- Lower fuselage half of a drone. Datum: x forward, level seam at z 0; mm.
- Deck seam, half width: 110 at x −315, 150 from 0 to 420, 126 at 700, 77 at 870, closing at 995.
- Frames need a level floor back from x 700, its outside at z −86, and divide the shell at x −162, 140, 395, 598, 796.
- Leg bolts M5: x 368 ± 14 and −128 ± 14, y ±14, ±38.
- Camera neck 28, softly hung: x 750.
- Electronics 70 × 84 enter at x −244; cover screws M3 at x −290, −234, −178, y ±52.
- SMA antennas: (412, ±82), (470, ±82), (414, 0). Pitot 4: (322, 36).
- Sensor screws M4: x 70, 170, y ±30. M8 outlet: (165, −80). Petrol drain grommets 10.5: (−80, ±76).
- Port side, z −24: petrol valve 10 at x −148, socket 20 at 250 with screws ±15, M6 switch at 300.
- Rain; 39.8 kg lands at 1.5 m/s.
- 40 yearly.

A shell 1.3 m long at 40 a year suits ABS sheet formed over one plug, then routed and drilled in a jig. The sides lean inward from the seam to the floor, so the shell draws off the plug. Petrol attacks bare ABS and can drip from the valve and the drains, so the outside needs fuel-proof paint, and the cut edges of those holes a seal of epoxy.

The wall is 2.2 mm. The floor is flat across about 174 mm where the fuselage is widest, which gives the legs and antennas level seats. Landing loads should go into plates and frames bonded inside, since a sheet this thin won't carry bolt loads by itself.

The camera hole is 34 mm, which leaves 3 mm round the neck for its soft mounts to move. The rear window is 124 × 88 mm, so the 84 mm wide electronics pass with 2 mm a side and the cover's screws stay outside it. Five 8 mm holes along the middle drain the bays between the frames. A sixth, at x 808, drains the nose ahead of the frame at x 796, where water would otherwise stand 22 mm deep before it spilled through the frame's window. The other holes follow the fittings with normal clearance, and the tapping screws beside the socket get pilot holes.

The part in FreeCAD (millimetres):

```python
"""Belly."""

import math
import FreeCAD as App
import Part
from FreeCAD import Vector

SIDES = {1: "port", -1: "starboard"}
GLUE, BOND = 0.1, 0.2  # bond lines: the usual one, and that in a raw tube's bore or between sintered pieces
RIM = 0.09  # a formed shell ends so far short of the next one
CLEAR = {2.2: 2.5, 2.9: 3.2, 3: 3.4, 4: 4.5, 5: 5.5, 6: 6.6}  # clearance holes
PILOT = {2.2: 1.7, 2.9: 2}  # for tapping screws
HULL_WALL = 2.2
HULL = [(-315, 110, 85, 86, 0.8), (-250, 125, 86, 86, 0.8), (-165, 140, 97, 86, 0.8), (0, 150, 122, 86, 0.75),
        (120, 150, 133, 86, 0.7), (280, 150, 138, 86, 0.62), (420, 150, 156, 86, 0.56), (570, 144, 166, 86, 0.54),
        (700, 126, 149, 86, 0.54), (800, 102, 114, 82, 0.54), (870, 77, 79, 69, 0.54), (930, 48, 43, 43, 0.54),
        (970, 23, 19, 19, 0.54), (995, 3, 2.5, 2.5, 0.54)]
TAIL_X = HULL[0][0]
NOSE_X = HULL[-1][0]
FLARE, FLAT_BOTTOM, BILGE = 0.8, 0.58, 0.85  # shares of the half width, and the bilge's fullness
DRAIN_X, DRAIN_D = (-86, 128, 155, 500, 680, 808), 8  # the bays from x -162 to 796, and the nose ahead of them, drain and breathe through these
BAY_X = -234
BAY_WINDOW = (124, 88)
STRIP_Y = 52
STRIP_HOLES = (-56, 0, 56)
LEG_X = (368, -128)
LEG_BOLTS = [(x, y) for x in (-14, 14) for y in (14, 38)]  # M5
ANTENNAS = {"Video antenna": [(412, 82, 8, 110), (412, -82, 8, 110)], "Data antenna": [(470, 82, 8, 86), (470, -82, 8, 86)],
            "Receiver antenna": [(414, 0, 5, 116)]}
SMA_HOLE = 6.5
PITOT_AT = (322, 36)
PITOT_D = 4
VALVE_X = -148
VALVE_D = 10
SENSOR_X = (70, 170)
SENSOR_Y = 30
SENSOR_OUTLET = (165, -80)
OUTLET_D = 8
ARMING_X, SWITCH_X, PANEL_Z, ARMING_D, ARMING_PITCH = 250, 300, -24, 20, 30  # on the port side
BALL_X = 750
NECK_HOLE = 34
PIPE_X = (-144, -80)
PIPE_Y = 76
PIPE_HOLE = 10.5


def through(rows, x):
    """The row at x on smooth curves through the given rows, which never overshoot them."""
    rates = [[(v - u) / (b[0] - a[0]) for u, v in zip(a, b)] for a, b in zip(rows, rows[1:])]
    ways = [rates[0], *([2 * p * q / (p + q) if p * q > 0 else 0 for p, q in zip(a, b)] for a, b in zip(rates, rates[1:])), rates[-1]]
    k = min(max(sum(r[0] <= x for r in rows) - 1, 0), len(rows) - 2)
    h = rows[k + 1][0] - rows[k][0]
    t = (x - rows[k][0]) / h
    return [(1 + 2 * t) * (1 - t) ** 2 * a + t * (1 - t) ** 2 * h * p + t * t * (3 - 2 * t) * b + t * t * (t - 1) * h * q
            for a, b, p, q in zip(rows[k], rows[k + 1], ways[k], ways[k + 1])]


def stations(rows, count, first, last, sizes=3):
    """Places at even steps along the outline, since a loft through uneven sections bulges."""
    fine = [through(rows, first + (last - first) * k / 400) for k in range(401)]
    run = [(0, first)]
    for a, b in zip(fine, fine[1:]):
        run.append((run[-1][0] + math.hypot(b[0] - a[0], max(abs(v - u) for u, v in zip(a[1:sizes + 1], b[1:sizes + 1]))), b[0]))
    return [through(run, run[-1][0] * k / (count - 1))[1] for k in range(count)]


def row_at(rows, x, wall=0.0, sizes=3):
    """The row at x, less a wall that is measured square to the surface."""
    a, row, b = (through(rows, x + dx) for dx in (-0.5, 0, 0.5))
    return [x, *(row[i] - wall * math.hypot(1, b[i] - a[i]) for i in range(1, sizes + 1)), *row[sizes + 1:]]


def curve(points):
    bezier = Part.BezierCurve()
    bezier.setPoles(points)
    return bezier.toShape()


def on_curve(points, value, along):
    """The other coordinate of a Bezier curve, where the coordinate along (0 or 1) has that value."""
    n, low, high = len(points) - 1, 0, 1
    for _ in range(40):
        t = (low + high) / 2
        spot = [sum(math.comb(n, k) * t ** k * (1 - t) ** (n - k) * p[i] for k, p in enumerate(points)) for i in (0, 1)]
        low, high = (t, high) if (spot[along] < value) == (points[-1][along] > points[0][along]) else (low, t)
    return spot[1 - along]


def quarter(half, high, full, shoulder, flat):
    """Bezier points of a section's quarter, from the crease to the edge of a flat."""
    return [(half, 0), (half * (1 - full * (1 - shoulder)), high * full), (half * (flat + full * (shoulder - flat)), high), (half * flat, high)]


def arch(x, points, past=0.0):
    """A half section across x; a room reaches so far past the parting."""
    port, starboard = ([Vector(x, side * y, z) for y, z in points] for side in (1, -1))
    up = Vector(0, 0, past)
    corners = [starboard[0], *([starboard[0] + up, port[0] + up] if past else []), port[0]]
    return Part.Wire([curve(port), Part.makeLine(port[-1], starboard[-1]), curve(starboard[::-1]),
                      *(Part.makeLine(a, b) for a, b in zip(corners, corners[1:]))])


def hull_quarter(x, wall=0.0):
    _, half, _, deep, _ = row_at(HULL, x, wall)
    bilge = BILGE + 0.005 * wall  # keeps the wall from swelling in the corner
    return quarter(half, -deep, bilge, FLARE, FLAT_BOTTOM)


def hull_y(x, z):
    """The fuselage's half width at a height below the crease."""
    return on_curve(hull_quarter(x), z, 1)


def hull_place(x, z):
    """A place on the fuselage's port side: z outward, x up the side."""
    spot = lambda dx, dz: Vector(x + dx, hull_y(x + dx, z + dz), z + dz)
    up, ahead = spot(0, 1) - spot(0, -1), spot(1, 0) - spot(-1, 0)
    out = up.cross(ahead)
    return App.Placement(spot(0, 0), App.Rotation(up, out.cross(up), out, "ZXY"))


def hull_body(wall=0.0, past=0.0):
    """The fuselage below the crease; with a wall, the room inside it, which is open behind."""
    places = stations(HULL, 64, TAIL_X - 8 * wall, NOSE_X - wall)
    rim = 0 if wall else -RIM
    sections = [arch(x, [(y, z or rim) for y, z in hull_quarter(x, wall)], past) for x in places]
    return Part.makeLoft(sections, True, False, False, 8)


def about(middle, size):
    return middle - size / 2, middle + size / 2


COVER_SCREWS = [(x, side * STRIP_Y) for x in STRIP_HOLES for side in SIDES]
SENSOR_SCREWS = [(x, side * SENSOR_Y) for x in SENSOR_X for side in SIDES]


def shell_holes():
    """Holes in the belly: (place with z outward, diameter), about the crease."""
    bottom = [*((x + dx, side * y, CLEAR[5]) for x in LEG_X for side in SIDES for dx, y in LEG_BOLTS), (*PITOT_AT, PITOT_D + 0.1),
              *((x, y, SMA_HOLE) for rods in ANTENNAS.values() for x, y, *_ in rods), *((x, 0, DRAIN_D) for x in DRAIN_X),
              *((BAY_X + x, y, CLEAR[3]) for x, y in COVER_SCREWS), *((PIPE_X[1], side * PIPE_Y, PIPE_HOLE) for side in SIDES),
              *((x, y, CLEAR[4]) for x, y in SENSOR_SCREWS), (*SENSOR_OUTLET, OUTLET_D + BOND)]
    down = App.Rotation(Vector(1, 0, 0), 180)
    socket = hull_place(ARMING_X, PANEL_Z)
    return [*((App.Placement(Vector(x, y, -through(HULL, x)[3]), down), d) for x, y, d in bottom), (hull_place(SWITCH_X, PANEL_Z), 6.2),
            (hull_place(VALVE_X, PANEL_Z), VALVE_D + GLUE), (socket, ARMING_D + 0.5),
            *((socket * App.Placement(Vector(0, y, 0), App.Rotation()), PILOT[2.2]) for y in about(0, ARMING_PITCH))]


def pierce(shape, places):
    return shape.cut([Part.makeCylinder(d / 2, 10, Vector(0, 0, -6)).transformed(place.toMatrix()) for place, d in places])


def make_belly():
    belly = hull_body().cut(hull_body(HULL_WALL, 1))
    neck = Part.makeCylinder(NECK_HOLE / 2, 40, Vector(BALL_X, 0, -100))
    length, width = BAY_WINDOW
    window = Part.makeBox(length, width, 40, Vector(BAY_X - length / 2, -width / 2, -100))
    window = window.makeFillet(5, [e for e in window.Edges if e.BoundBox.ZLength > 1])
    belly = belly.cut([neck, window])
    return pierce(belly, shell_holes())


result = make_belly()
Part.show(result)
```
